- Joins a live welding torch to a robot's earthed tool flange and keeps the current apart. The voltage stays under 100 V.
- Datum: the tool axis on the flange's face, angles in degrees.
- Flange: 50 mm outside; four M6 threads on 40 mm at 45° and every 90° on; a 6 mm dowel at 90° on the same circle, standing out 11 mm. The wrist, which does not turn with the flange, begins 6 mm behind its face.
- Torch mount: 70 mm across, with a 20 mm spigot 3 mm long; four M5 screws on 58 mm from 0°, reaching 10 mm in; a 4 mm dowel at 22.5° on the same circle.
- A changed torch must return to its place.
- Load: 6 kg, and up to 23 N·m of twist.
- Heat and spatter from the arc.
- Yearly: 3,000.

The part must insulate, stay stiff and stand warmth, so it is phenolic laminate, turned from 20 mm plate and drilled. The layers of plate lie across the screws; those of rod run along them, and the inserts could split them apart. A softer plastic would creep under the screws.

It is 72 mm across and puts 15 mm between flange and mount. A rim laps 3 mm over the flange's 50 mm edge to centre it, and a 20 mm bore takes the mount's spigot.

The M6 heads belong to the earthed side. They sit in 13 mm wells, 10.6 mm deep, on steel washers, which leaves 3 mm of air to the live mount. The mount's M5 screws go into M8 steel inserts, because threads cut in laminate wear with each torch change. The thinnest laminate between the two sides is 2 mm, from the flange's dowel to the nearest insert, ample for under 100 V.

The 6 mm dowel takes the twist: 23 N·m at 20 mm is 1.15 kN, or 17 MPa on the laminate. The 4 mm dowel clocks the mount.

The part in FreeCAD (millimetres):

```python
"""Insulating disc.

z runs outward along the tool axis from the wrist's centre; the flange's face lies at z = 100.
"""

import math
import FreeCAD as App
import Part
from FreeCAD import Vector

UP = Vector(0, 0, 1)


def polar(radius, angle, height):
    a = math.radians(angle)
    return Vector(radius * math.cos(a), radius * math.sin(a), height)


def ring(circle, count, height, start=0):
    return [polar(circle / 2, start + k * 360 / count, height) for k in range(count)]


FLANGE_X = 100
PITCH = {3: 0.5, 4: 0.7, 5: 0.8, 6: 1, 8: 1.25, 10: 1.5, 12: 1.75}
CLEAR = {3: 3.4, 4: 4.5, 5: 5.5, 6: 6.6, 8: 9, 10: 11, 12: 13.5}
WASHER = {6: (6.4, 12, 1.6), 8: (8.4, 16, 1.6), 10: (10.5, 18, 1.6)}  # ISO 7089, and ISO 7092 for M10: bore, outside, thickness
LEAD_IN = 0.5
TOOL_D = 50
TOOL_CIRCLE = 40
DISC_D = 72
DISC_X = 97
DISC_SEAT = 106 - WASHER[6][2]
MOUNT_X = 115
MOUNT_CIRCLE = 58
MOUNT_PILOT = 20
C = LEAD_IN
TOOL_TAPS = ring(TOOL_CIRCLE, 4, MOUNT_X, 45)
TOOL_DOWEL = [polar(TOOL_CIRCLE / 2, 90, MOUNT_X)]
DISC = [(TOOL_D, DISC_X, C), (DISC_D, DISC_X, 1), (DISC_D, MOUNT_X, 1), (MOUNT_PILOT, MOUNT_X, C), (MOUNT_PILOT, FLANGE_X), (TOOL_D, FLANGE_X)]
INSERT = (5, 8, 10)  # steel thread inserts in the laminate: inner thread, outer thread, length
MOUNT_TAPS = ring(MOUNT_CIRCLE, 4, MOUNT_X)
MOUNT_DOWEL = [polar(MOUNT_CIRCLE / 2, 22.5, MOUNT_X)]
# kind, points, d, depth
DISC_HOLES = [("drill", TOOL_TAPS, CLEAR[6], MOUNT_X - FLANGE_X),
              ("flat", TOOL_TAPS, 13, MOUNT_X - DISC_SEAT),
              ("ream", TOOL_DOWEL, 6, MOUNT_X - FLANGE_X),
              ("ream", MOUNT_DOWEL, 4, 7),
              ("tap", MOUNT_TAPS, INSERT[1], INSERT[2] + 0.5)]


def chamfered(profile):
    """Corners (diameter, height) of a turned profile; a third number chamfers that corner."""
    points = []
    for before, here, after in zip(profile[-1:] + profile, profile, profile[1:] + profile[:1]):
        corner = Vector(here[0] / 2, 0, here[1])
        if len(here) > 2:
            for p in (before, after):
                along = Vector(p[0] / 2, 0, p[1]) - corner
                along.normalize()
                points.append(corner + along * here[2])
        else:
            points.append(corner)
    return points


def turned(profile):
    points = chamfered(profile)
    face = Part.Face(Part.makePolygon(points + points[:1]))
    return face.revolve(Vector(0, 0, 0), UP, 360)


def tap_drill(d):
    return round(d - PITCH[d] + 0.01, 1)


def drilled(piece, kind, points, d, depth):
    """Cuts a pattern of holes. A blind thread has its tap drill under it."""
    section = [(0, 0), (d, 0), (d, -depth), (0, -depth)]
    if kind == "tap":
        drill, deep = tap_drill(d), depth + 2 * PITCH[d]
        section[3:] = [(drill, -depth), (drill, -deep), (0, -deep - drill / 2 * math.tan(math.radians(20)))]
    hole = turned(section)
    return piece.cut([hole.translated(p) for p in points])


result = turned(DISC)
for pattern in DISC_HOLES:
    result = drilled(result, *pattern)

Part.show(result)
```
